- This lever trails behind a pivot on a pipe scanner and keeps a magnetic sensor at a steady gap from the wall.
- Datum: the pivot, a fixed 4 mm steel pin through a lug 5 mm wide. The lug's square end lies 5 mm beyond the pin's axis.
- Swing: the line to the roller's axle slopes 0 to 28° down. The lever needs a stop at both ends.
- The roller, 44 mm across, turns on a fixed 10 mm axle, 106 mm from the pivot and parallel to it. It runs beside the lever and takes up 3.9 mm there.
- A 6.5 mm sensor sleeve crosses that axle, upright at mid swing. It ends 8 mm below the axle; its 8 mm collar rests 12 mm above. The 4 mm sensor goes on to 19.7 mm below and must not be struck.
- A torsion spring's 1.2 mm wire hooks in 22 mm from the pivot, with 0.12 N m.
- Lever and roller at the tip: 15 mm wide at most.
- Outdoors, no lubrication; 1,200 a year.

Acetal is non-magnetic and turns dry on a steel pin. The loads are small, about 1 N at the roller. At 1,200 a year the lever is milled, which keeps the shape free of tooling.

The root is 12 mm wide and forks over the lug with 0.15 mm of play. The floor of the fork is a ridge with flanks at 14° each way. At either end of the swing one flank lies flat on the lug's end, so the stops need no extra piece.

An M3 thread from the lever's back crosses the hook's hole, and its screw pinches the wire.

The head narrows to 9.5 mm to make room for the roller. The axle's bore and the sleeve's bore cross in it, so the sensor sits at the roller's centre. On a flat wall the gap under the middle of its face is 2.3 mm at mid swing and grows to 2.9 mm at either end. The roller runs about 7 mm to the sensor's side, so on a round pipe of 168 mm the wall stands 0.3 mm higher under the sensor, which leaves 2.0 and 2.6 mm. Below, a 7 mm wide skid surrounds the sensor and ends 20 mm under the axle, 0.3 mm past the sensor's face. Its rounded corners stay within the 22 mm of the roller at every angle. A small blind hole lies in the top of the head.

The part in OpenSCAD (millimetres):

```openscad
// Probe lever.

$fn = 96;
EPS = 0.01;

LEAD_IN = 0.4;
LUG_W = 5;
LUG_END = 5;
ROLLER_BORE = 10;
LEVER_L = 106;
LEVER_MID = 14;
LEVER_SWING = 14;
LEVER_W = 12;
LEVER_T = 9;
LEVER_NOSE = 5.5;
LEVER_KNEE = 10;
LEVER_PLAY = 0.15;
HEAD_X = -LEVER_L * cos(LEVER_MID);
HEAD_Z = -LEVER_L * sin(LEVER_MID);
HEAD_W = 9.5;
HEAD_BACK = 11;
HEAD_TOP = 12;
HEAD_STEP = 24;
// the small blind hole in the head's top, toward the pivot from the sleeve
HEAD_HOLE_X = 8.5;
HEAD_HOLE_D = 2.5;
HEAD_HOLE_DEPTH = 5;
// under the axle and within the roller's radius at every angle; it rides over what the roller misses
SKID_W = 7;
SKID_TOP = 10;
SKID_BOTTOM = 20;
SKID_R = 9;
PIN_D = 4;
PINCH_D = 3;
HOOK_R = 22;
HOOK_DEPTH = 7;
HOOK_HOLE = 1.6;
WIRE = 1.2;
HOOK_UNDER = HOOK_DEPTH + (HOOK_HOLE - WIRE) / 2;
PROBE_D = 6.5;
SLEEVE_END = -8;
SENSOR_HOLE = 4.2;


// The arc that rounds corner p between its neighbours a and b.
function corner_arc(a, p, b, r) =
    let (u = (a - p) / norm(a - p),
         v = (b - p) / norm(b - p),
         half = acos(u * v) / 2,
         c = p + (u + v) / norm(u + v) * r / sin(half),
         s = p + u * r / tan(half) - c,
         e = p + v * r / tan(half) - c,
         start = atan2(s[1], s[0]),
         sweep = atan2(s[0] * e[1] - s[1] * e[0], s * e),
         n = max(2, ceil($fn * abs(sweep) / 360)))
    [for (i = [0:n]) c + r * [cos(start + sweep * i / n), sin(start + sweep * i / n)]];

// A flat shape through corners [u, v, radius].
module outline(corners) {
    n = len(corners);
    xy = [for (c = corners) [c[0], c[1]]];
    polygon([for (i = [0:n - 1])
        each corner_arc(xy[(i + n - 1) % n], xy[i], xy[(i + 1) % n], corners[i][2])]);
}

// A blind hole down from the origin, with its drill point.
module bore(d, depth) {
    rotate_extrude()
        polygon([[0, EPS], [d / 2, EPS], [d / 2, -depth], [0, -depth - 0.3 * d]]);
}

// A countersink down from the origin, to just inside a hole of diameter d.
module sink(countersink, d) {
    sunk = (countersink - d + 0.2) / 2;
    translate([0, 0, -sunk])
        cylinder(h = sunk + EPS, d1 = d - 0.2, d2 = countersink + 2 * EPS);
}

// A hole through the width at [x, z], countersunk at both ends.
module across(at, d, countersink, width = LEVER_W) {
    translate([at[0], 0, at[1]])
        rotate([90, 0, 0]) {
            cylinder(h = width + 1, d = d, center = true);
            for (side = [0, 1])
                mirror([0, 0, side])
                    translate([0, 0, width / 2])
                        sink(countersink, d);
        }
}

// A point [x, z] on a lever, along its back from the knee and under it.
function on_back(mid, along, under = 0) =
    [-LEVER_KNEE - along * cos(mid) + under * sin(mid),
     LEVER_NOSE - along * sin(mid) - under * cos(mid)];

// How far along the back the spring's hook lies.
function hook_at(mid) =
    let (beside = LEVER_NOSE * cos(mid) + LEVER_KNEE * sin(mid) - HOOK_UNDER)
    sqrt(pow(HOOK_R, 2) - pow(beside, 2)) - LEVER_KNEE * cos(mid) + LEVER_NOSE * sin(mid);

// A lever's forked end, from under its knee round the pivot to its back.
function nose_corners(mid) =
    let (p = on_back(mid, 0, LEVER_T))
    [[p[0] - (p[1] + LEVER_NOSE) * cos(mid) / sin(mid), -LEVER_NOSE, 6],
     [LEVER_NOSE, -LEVER_NOSE, 5.4],
     [LEVER_NOSE, LEVER_NOSE, 5.4],
     [-LEVER_KNEE, LEVER_NOSE, 6]];

// The fork from the side. Its floor is a ridge; at either end of the swing one flank lies flat on the lug's end.
module fork_outline(swing) {
    reach = 2 * LEVER_NOSE;
    ridge = -LUG_END / cos(swing);
    foot = -(LUG_END + reach * sin(swing)) / cos(swing);
    polygon([[reach, reach], [foot, reach], [ridge, 0], [foot, -reach], [reach, -reach]]);
}

module fork(swing) {
    rotate([90, 0, 0])
        linear_extrude(LUG_W + LEVER_PLAY, center = true)
            fork_outline(swing);
}

// The pivot, the hole for the spring's hook, and the screw that pinches it.
module nose_holes(mid) {
    across([0, 0], PIN_D + 0.05, PIN_D + 2 * LEAD_IN);
    across(on_back(mid, hook_at(mid), HOOK_DEPTH), HOOK_HOLE, HOOK_HOLE + 2 * LEAD_IN);
    pinch = on_back(mid, hook_at(mid));
    translate([pinch[0], 0, pinch[1]])
        rotate([0, -mid, 0])
            bore(PINCH_D, LEVER_T + 1);
}

module probe_lever_outline() {
    top = HEAD_Z + HEAD_TOP;
    bottom = HEAD_Z - SKID_BOTTOM;
    back = HEAD_X - HEAD_BACK;
    front = HEAD_X + HEAD_BACK;
    run = (LEVER_NOSE - top) / sin(LEVER_MID);
    throat = (LEVER_T * sin(LEVER_MID) - LEVER_KNEE - front) / cos(LEVER_MID);
    outline(concat(nose_corners(LEVER_MID), [
        concat(on_back(LEVER_MID, run), [8]),
        [back, top, 4],
        [back, bottom, SKID_R],
        [front, bottom, SKID_R],
        concat(on_back(LEVER_MID, throat, LEVER_T), [6])
    ]));
}

module probe_lever_holes() {
    sleeve_depth = HEAD_TOP - SLEEVE_END + 0.8;
    nose_holes(LEVER_MID);
    across([HEAD_X, HEAD_Z], ROLLER_BORE, ROLLER_BORE + 2 * LEAD_IN, HEAD_W);
    translate([HEAD_X, 0, HEAD_Z + HEAD_TOP]) {
        // the sleeve's hole, drilled and then reamed
        bore(PROBE_D - 0.2, sleeve_depth);
        translate([0, 0, -(sleeve_depth - 0.5)])
            cylinder(h = sleeve_depth - 0.5 + EPS, d = PROBE_D);
        sink(PROBE_D + LEAD_IN, PROBE_D);
        bore(SENSOR_HOLE, HEAD_TOP + SKID_BOTTOM + 1);
        translate([HEAD_HOLE_X, 0, 0])
            bore(HEAD_HOLE_D, HEAD_HOLE_DEPTH);
    }
}

// What narrows the head, and the skid below it, on both sides.
module head_sides() {
    for (side = [0, 1], step = [[HEAD_W, 0], [SKID_W, HEAD_Z - SKID_TOP]])
        mirror([0, side, 0])
            translate([HEAD_X - 2 * HEAD_BACK, step[0] / 2, 2 * HEAD_Z])
                cube([2 * HEAD_BACK + HEAD_STEP, LEVER_W - step[0] / 2, step[1] - 2 * HEAD_Z]);
}

difference() {
    rotate([90, 0, 0])
        linear_extrude(LEVER_W, center = true)
            probe_lever_outline();
    fork(LEVER_SWING);
    head_sides();
    probe_lever_holes();
}
```
